A dark trim strip runs round the top of a yellow vehicle. This is the length along each side, and it also gives the vehicle's number a background.
- It lies flat on a side panel 599.4 mm long, between two end strips that cover heights 245 to 280 mm above the floor. It must line up with them, and they stand 1.52 mm proud of the panel.
- M5 screws at height 262 mm, 287 mm either side of the middle, go through it into the frame.
- A cover's lip hides everything above 276 mm.
- The number needs a dark field at least 220 x 70 mm in the middle.
- An emergency stop in the same panel reaches up to height 174 mm and must stay uncovered.
- 600 a year; hands brush past it.

Only 31 mm of a plain strip would show between its lower edge and the cover's lip, too little for a 70 mm field. So the middle drops to height 192 mm as a trapezoid, 340 mm wide at the strip and 240 mm at the bottom. That shows 84 mm of height and still ends 18 mm above the emergency stop.

The piece is flat, so laser cutting finishes its shape. It is DC01 of 1.52 mm, which brings its face level with the end strips.

The trapezoid's corners have 15 mm radii, which leaves no sharp point at hand height. The two ends are cut square at 599.4 mm to match the panel's seams.

Two 5.5 mm holes take the frame screws. The same screws hold the panel, but they are 574 mm apart and alone would leave the trim's middle loose: a pull of 5 N there lifts an untaped trim more than 1 mm off the panel, even with both ends held rigidly, so it could rattle and catch a hand. Double-sided tape on its back therefore holds the middle, 12 mm wide and at most 0.2 mm thick: 200 mm along the trapezoid's lower edge and 500 mm along the strip, between the screws. The middle stands out by the tape's thickness at most, and the screws draw the ends level with the end strips. The screws are put through both pieces before the trim is pressed down, so that the holes line up; afterwards trim and panel come off as one.

The model, in build123d:

```python
"""Side band, drawn lying flat: x runs along the vehicle from the panel's middle, y is the height above the floor, z points out from the panel."""

from collections import namedtuple
from math import radians, tan
from build123d import *

Z = Vector(0, 0, 1)
SIDES = (1, -1)
T_SKIN = 1.52
PITCH = {3: 0.5, 4: 0.7, 5: 0.8, 6: 1, 8: 1.25, 10: 1.5}
CLEAR = {3: 3.4, 4: 4.5, 5: 5.5, 6: 6.6, 8: 9, 10: 11}
SHELL_TOP = 280
SEAM_Y = 300
SEAM_GAP = 0.6
BAND_Z, TONGUE_Z, TONGUE_TOP_W, TONGUE_W = 245, 192, 340, 240
BAND_SCREW_Z = 262
SEAM_SCREW_Y = (SEAM_Y - 13, SEAM_Y + 13)
Holes = namedtuple("Holes", "kind spots along d depth blind")  # kind: plain, tapped, reamed or sunk (for a countersunk screw of size d)


def level(z, spots):
    return [(x, y, z) for x, y in spots]


def down(kind, z, spots, d, depth, blind=False):
    return Holes(kind, level(z, spots), -Z, d, depth, blind)


def sink_d(d):
    return 2.24 * d + 0.2  # ISO 10642 head, just under flush


def pilot_depth(holes):
    """How deep a blind hole is drilled at its full diameter."""
    return holes.depth + (3 * PITCH[holes.d] if holes.kind == "tapped" else 1 if holes.kind == "reamed" else 0)


def hole_shape(holes):
    """One hole, from the origin along +z."""
    r = (CLEAR[holes.d] if holes.kind == "sunk" else holes.d) / 2
    side = [(r, 0), (r, holes.depth)]
    if holes.kind == "sunk":
        side[:1] = [(sink_d(holes.d) / 2, 0), (r, sink_d(holes.d) / 2 - r)]
    tip = holes.depth
    if holes.blind:
        core = r - {"tapped": PITCH.get(holes.d, 0) / 2, "reamed": 0.1}.get(holes.kind, 0)
        side += [(core, holes.depth), (core, pilot_depth(holes))] if core < r else []
        tip = pilot_depth(holes) + core / tan(radians(59))
    return Solid.revolve(Face(Wire.make_polygon([(x, 0, z) for x, z in [(0, 0), *side, (0, tip)]])), 360, Axis.Z)


def drill(*groups):
    """Takes groups of holes out of the part that is being built."""
    add([Plane(spot, z_dir=holes.along).location * hole_shape(holes) for holes in groups for spot in holes.spots], mode=Mode.SUBTRACT)


def outline(corners, plane=Plane.XY):
    """A sketch through corners (x, y) or (x, y, radius)."""
    with BuildSketch() as flat:
        with BuildLine():
            Polyline([c[:2] for c in corners], close=True)
        make_face()
        for x, y, radius in (c for c in corners if len(c) == 3):
            fillet(flat.vertices().sort_by_distance((x, y, 0))[0], radius)
    face = flat.face()
    return Sketch([plane * (face if face.normal_at().Z > 0 else -face)])


def mirrored(half):
    """Corners for x >= 0, and back through their images."""
    return half + [(-c[0], *c[1:]) for c in reversed(half) if c[0]]


# Undrawn, on the back (z = 0): double-sided tape 12 wide and at most 0.2 thick, 200 along the lower edge and 500 along the strip between the screws
end = SEAM_Y - SEAM_GAP / 2
with BuildPart() as band:
    extrude(outline(mirrored([(TONGUE_W / 2, TONGUE_Z, 15), (TONGUE_TOP_W / 2, BAND_Z, 15), (end, BAND_Z), (end, SHELL_TOP)])), T_SKIN)
    drill(down("plain", T_SKIN, [(s * SEAM_SCREW_Y[0], BAND_SCREW_Z) for s in SIDES], CLEAR[5], T_SKIN))

result = band.part
```
